A control cabinet and its stand, about 140 kg together, are lifted by two bought M12 eye bolts. Each has 20.5 mm of thread and a 30 mm shoulder. They screw in from above at the stand's top rail, 530 mm either side of the middle.

The rail is a 40 × 40 mm steel tube with a 3 mm wall and outer corners of 6 mm radius. It will be bored to suit your part. Its wall is too thin for the thread, and a bolt through it would squeeze the tube flat. Each eye carries about 0.7 kN, more when the slings slant. Rain must not get into the rail through the thread. The stand is a welded frame, galvanised in a zinc bath after welding. We need 40 a year.

The lift should pass into both walls of the rail, so the bush goes right through and is welded in. It is turned from S235 bar, 40 mm long, flush with the rail above and below.

The diameter is 25 mm. The flat of the rail is 40 - 2 × 6 = 28 mm wide, so the weld stays on the flat, and 6.5 mm of steel remains round the M12 thread.

The thread is 28 mm deep, which takes the eye bolt's 20.5 mm before it bottoms. The hole is blind, with more than 3 mm of steel under the drill point, so no water runs into the rail. A 1 mm chamfer on the top edge gives the weld a small groove. The eye bolt's 30 mm shoulder covers this weld, so it must be ground flush with the rail before galvanising; on a proud bead the shoulder would not seat, and a slanting sling would bend the shank. The bath leaves zinc in the thread, so run an M12 tap through it afterwards, and screw the eye bolt down until its shoulder seats.

The part in CadQuery (millimetres):

```python
"""Eye bush."""

import cadquery as cq

PITCH = {3: 0.5, 4: 0.7, 5: 0.8, 6: 1, 8: 1.25, 10: 1.5, 12: 1.75, 16: 2}  # ISO 261 coarse
BOSS_THREAD = 28
FRAME_TUBE = (40, 40, 3)
EYE_BUSH_D = 25


def tapped(body, points, size, face, depth):
    """Blind tapped holes, drilled three pitches deeper than their thread."""
    body = body.faces(face).workplane().pushPoints(points).hole(size, depth)
    return (
        body.faces(face)
        .workplane()
        .pushPoints(points)
        .hole(size - PITCH[size], depth + 3 * PITCH[size])
    )


d = EYE_BUSH_D
height = FRAME_TUBE[0]
size = 12

boss = cq.Workplane("XY").circle(d / 2).extrude(height).faces(">Z").edges().chamfer(1)
boss = tapped(boss, [(0, 0)], size, ">Z", BOSS_THREAD)

result = boss
```
